- Middle section of a crane motor: it holds the wound stator core and sheds its heat.
- Stations in mm from the end at the motor's flange, toward the fan.
- Core: 134.1 outside from 5 to 57, 129 at both ends. Its bore is a cone that narrows toward the fan by 13 on the radius over 60, round a rotor with an air gap of 0.35. Behind a tooth, a groove for a pin runs along its outside from 5 to 16: 4.2 wide, floor at radius 64.7, 7.5° to the right of straight down as seen from the fan.
- The rotor pulls the core toward the flange with up to about 190 N and turns it with up to 2.45 N m.
- Flange and end shield: each enters an end with a register 135.96 across and 2.5 long; their faces stand 60 apart.
- Four M6 tie screws pass from shield to flange on radius 79.5, at 45°.
- Heat: some 45 W on average; the housing may run 50 K above workshop temperature. A fan blows air along it, inside radius 90.
- 1,500 a year, IP54.

The core's place along the axis matters, because its bore is conical: 1 mm of error would change the 0.35 mm air gap by 13/60 = 0.22 mm. So the core stops against a lip 2 mm thick at the flange's end. That is also the way the rotor pulls it.

The 134 mm bore grips the core with 0.1 mm of shrink. Aluminium grows more than steel, by about 134 x 0.00001 x 50 = 0.07 mm when hot, so a hole is drilled for a 4 mm pin that keys the core as well.

Aluminium carries the heat out through a 4 mm wall. Fins reach a radius of about 89 mm and run along the air stream. On each of the four sides they are parallel, so a single slide of the die can draw them. 

A hood with a tunnel up to 11.6 mm wide covers each tie screw. Bore, lip and the shield's recess are cut in one chucking.

The model, in FreeCAD:

```python
"""Stator housing."""

import math

import FreeCAD as App
import Part
from FreeCAD import Vector

CAST_DRAFT = 1.1
EDGE = 0.5  # the usual chamfer
LUG_R = 87
STATOR_L = 60
STATOR_D = 134
HOUSING_R = 71
REGISTER_R = 68
STATOR_PIN = (4, 6)
STATOR_PIN_Z = 12
CORE_STEP_L = 5
HOUSING_LIP_D = 131
HOUSING_LEAD = 2
FIN_R, FIN_PITCH, FIN_T, FIN_DRAFT, FIN_FILLET = 89, 22.5, 3.6, 2.2, 1.5
TIE_R = 79.5
HOOD_W = 16
HOOD_GAP = 3
FIN_GAP = 1.5
REGISTER_L = 2.5
TUNNEL = (16, 11.6, 1.5)  # in each hood
SLOTS = 24
BARREL_SEAM = 41.3  # degrees, under a fin and within a tunnel's mouth
O, X, Z = Vector(0, 0, 0), Vector(1, 0, 0), Vector(0, 0, 1)


def tan(degrees):
    return math.tan(math.radians(degrees))


def polar(r, degrees):
    return r * math.cos(math.radians(degrees)), r * math.sin(math.radians(degrees))


def outline(*corners):
    """A wire in XY through corners (u, v) or (u, v, radius)."""
    points = [Vector(c[0], c[1], 0) for c in corners]
    stops = []
    for i, corner in enumerate(corners):
        p = points[i]
        if len(corner) == 3:
            radius = corner[2]
            before = (points[i - 1] - p).normalize()
            after = (points[(i + 1) % len(points)] - p).normalize()
            half = before.getAngle(after) / 2
            reach = radius / math.tan(half)
            middle = p + (before + after).normalize() * (radius / math.sin(half) - radius)
            stops.append((p + before * reach, middle, p + after * reach))
        else:
            stops.append((p,))
    edges = []
    for i, stop in enumerate(stops):
        if len(stop) == 3:
            edges.append(Part.Arc(*stop).toShape())
        edges.append(Part.LineSegment(stop[-1], stops[(i + 1) % len(stops)][0]).toShape())
    return Part.Wire(edges)


def rounded_rectangle(length, width, radius, x=0):
    """A wire in XY, centred on (x, 0)."""
    u, v = length / 2, width / 2
    return outline((x - u, -v, radius), (x + u, -v, radius), (x + u, v, radius), (x - u, v, radius))


def turned(*corners):
    """A round piece from its half section (r, z)."""
    return Part.Face(outline(*corners)).rotated(O, X, 90).revolve(O, Z, 360)


def upright_edges(prism, r_min, r_max):
    """The edges along z between two radii."""
    return [e for e in prism.Edges
            if e.BoundBox.ZLength > 1 and r_min < math.hypot(e.CenterOfMass.x, e.CenterOfMass.y) < r_max]


def fins(offsets, tip_r, root_r, length):
    """Cooling fins: parallel ones on each of the motor's four sides, whose round tips end on a circle."""
    faces = []
    for u in offsets:
        root, tip = math.sqrt(root_r**2 - u**2), math.sqrt(tip_r**2 - u**2)
        foot = FIN_T / 2 + (tip - root) * tan(FIN_DRAFT)
        fin = Part.Face(outline((root, u - foot), (tip, u - FIN_T / 2, 0.4 * FIN_T),
                                (tip, u + FIN_T / 2, 0.4 * FIN_T), (root, u + foot)))
        faces += [fin.rotated(O, Z, 90 * side) for side in range(4)]
    return Part.makeCompound([face.extrude(Z * length) for face in faces])


def drawn_within(section, *rim):
    """A section drawn along z and cut to a round rim (r, z), whose cones give its ends draft toward the die's slides."""
    # the rim's seam lies between two fins
    return section.common(turned((0, rim[0][1]), *rim, (0, rim[-1][1])).rotated(O, Z, 45))


def hood_prism():
    """The hoods over the tie screws, joined to the fins beside them."""
    length = STATOR_L - 2 * HOOD_GAP
    ribs = fins([-2 * FIN_PITCH, 2 * FIN_PITCH], FIN_R, HOUSING_R - 4, length)
    ribs = ribs.common(Part.makeCylinder(TIE_R, length))
    bar = Part.Face(rounded_rectangle(2 * LUG_R + 2, HOOD_W, 2)).extrude(Z * length)
    hoods = bar.rotated(O, Z, 45).fuse([bar.rotated(O, Z, 135), ribs]).removeSplitter()
    hoods = hoods.makeFillet(EDGE, upright_edges(hoods, HOUSING_R, TIE_R - 1))
    return hoods.translated(Z * HOOD_GAP)


def tunnels():
    """The tie screws' tunnels, drafted from both ends to the middle."""
    length, width, radius = TUNNEL
    x = HOUSING_R - 1.5 + length / 2
    depth = STATOR_L / 2
    inset = depth * tan(CAST_DRAFT)
    mouth = rounded_rectangle(length, width, radius, x)
    end = rounded_rectangle(length - 2 * inset, width - 2 * inset, radius - inset, x).translated(Z * depth)
    lower = Part.makeLoft([mouth, end], True, True)
    upper = lower.mirror(Z * depth, Z)
    return [half.rotated(O, Z, 45 + 90 * k) for k in range(4) for half in (lower, upper)]


def housing_body():
    """The stator housing without its bore: a finned barrel with a hood over each tie screw."""
    barrel = Part.makeCylinder(HOUSING_R, STATOR_L).rotated(O, Z, BARREL_SEAM)
    ribs = fins([k * FIN_PITCH for k in range(-2, 3)], FIN_R, HOUSING_R - 4, STATOR_L)
    section = barrel.fuse(ribs).removeSplitter()
    section = section.makeFillet(FIN_FILLET, upright_edges(section, 0, HOUSING_R + 1))
    end = [(HOUSING_R - 1, EDGE), (FIN_R + 1, FIN_GAP + EDGE, 3)]
    finned = drawn_within(section, *end, *[(r, STATOR_L - z, *corner) for r, z, *corner in end[::-1]])
    return barrel.fuse(finned).fuse(hood_prism()).cut(tunnels()).removeSplitter()


def stator_pin_hole():
    """Under the housing, between two fins and behind a tooth of the core"""
    outward = Vector(*polar(1, 180 / SLOTS - 90), 0)
    mouth = outward * (HOUSING_R + EDGE) + Z * STATOR_PIN_Z
    return Part.makeCylinder(STATOR_PIN[0] / 2, STATOR_PIN[1] + EDGE, mouth, outward * -1)


def housing_profiles():
    """The bore from the flange's side and from the shield's. The core goes in over a lead-in and stops on a lip, which sets the air gap and takes the cone's pull"""
    recess, seat, lip = REGISTER_L + EDGE, STATOR_D / 2, HOUSING_LIP_D / 2
    mouth = STATOR_L - recess
    return ([(REGISTER_R, 0), (REGISTER_R, recess), (lip, recess)],
            [(REGISTER_R, STATOR_L), (REGISTER_R, mouth), (seat + EDGE, mouth), (seat, mouth - HOUSING_LEAD), (seat, CORE_STEP_L), (lip, CORE_STEP_L)])


front, back = housing_profiles()
housing = housing_body()
housing = housing.cut(turned((0, 0), *front, *back[::-1], (0, STATOR_L)))
housing = housing.cut(stator_pin_hole())

result = housing
Part.show(result)
```
